A terminal housing on top of each raft thruster has a lid that must keep out rain and water jets to IP66. Its joint face is 215 × 105 mm with 18 mm corner radii and a wall 4 mm wide. Round pillars of 28 mm diameter merge with the wall at the corners, centred 17 mm in from both edges. On each pillar a 9 mm stop holds the lid 2 mm off the face. The lid's screws come up through these stops from holes that are open to the weather below. Seal this gap, on plastic faces that aren't perfectly flat, and let crews reopen it. Forty a year.

Uneven plastic faces and a wall of only 4 mm call for something soft, so I choose closed-cell EPDM sponge. It follows the faces under little force and doesn't soak up water.

The sheet is 3 mm thick. The stops close the gap to 2 mm, which squeezes it by a third however hard the screws are turned.

Its outline copies the joint face, pillars included. That matters because water can climb the screw holes: the sponge has to ring each stop as well as the rim. A 9.4 mm hole fits round each 9 mm stop and leaves about 9 mm of sponge about it. Cut in one piece from sheet, the gasket has no joints to leak, and the four stops hold it in place while the lid goes on.

The model, in build123d:

```python
"""Head gasket."""

from build123d import *

BOTH = (-1, 1)
HEAD_L = 215
HEAD_W = 105
HEAD_R = 18
HEAD_BACK = 52
HEAD_GASKET_T = 3
HEAD_STOP_D = 9
HEAD_WALL = 4
HEAD_SCREW_IN = 17
HEAD_MID = HEAD_L / 2 - HEAD_BACK
HEAD_SCREWS = [(HEAD_MID + x * (HEAD_L / 2 - HEAD_SCREW_IN), y * (HEAD_W / 2 - HEAD_SCREW_IN)) for x in BOTH for y in BOTH]
HEAD_PILLAR_R = 14


def head_section(inset):
    with BuildSketch() as section:
        with Locations((HEAD_MID, 0)):
            RectangleRounded(HEAD_L - 2 * inset, HEAD_W - 2 * inset, HEAD_R - inset)
    return section.sketch


def head_joint_face():
    with BuildSketch() as face:
        add(head_section(0))
        add(head_section(HEAD_WALL), mode=Mode.SUBTRACT)
        with Locations(*HEAD_SCREWS):
            Circle(HEAD_PILLAR_R)
    return face.sketch


with BuildPart() as part:
    with BuildSketch():
        add(head_joint_face())
        with Locations(*HEAD_SCREWS):
            Circle(HEAD_STOP_D / 2 + 0.2, mode=Mode.SUBTRACT)
    extrude(amount=HEAD_GASKET_T)

result = part.part
```
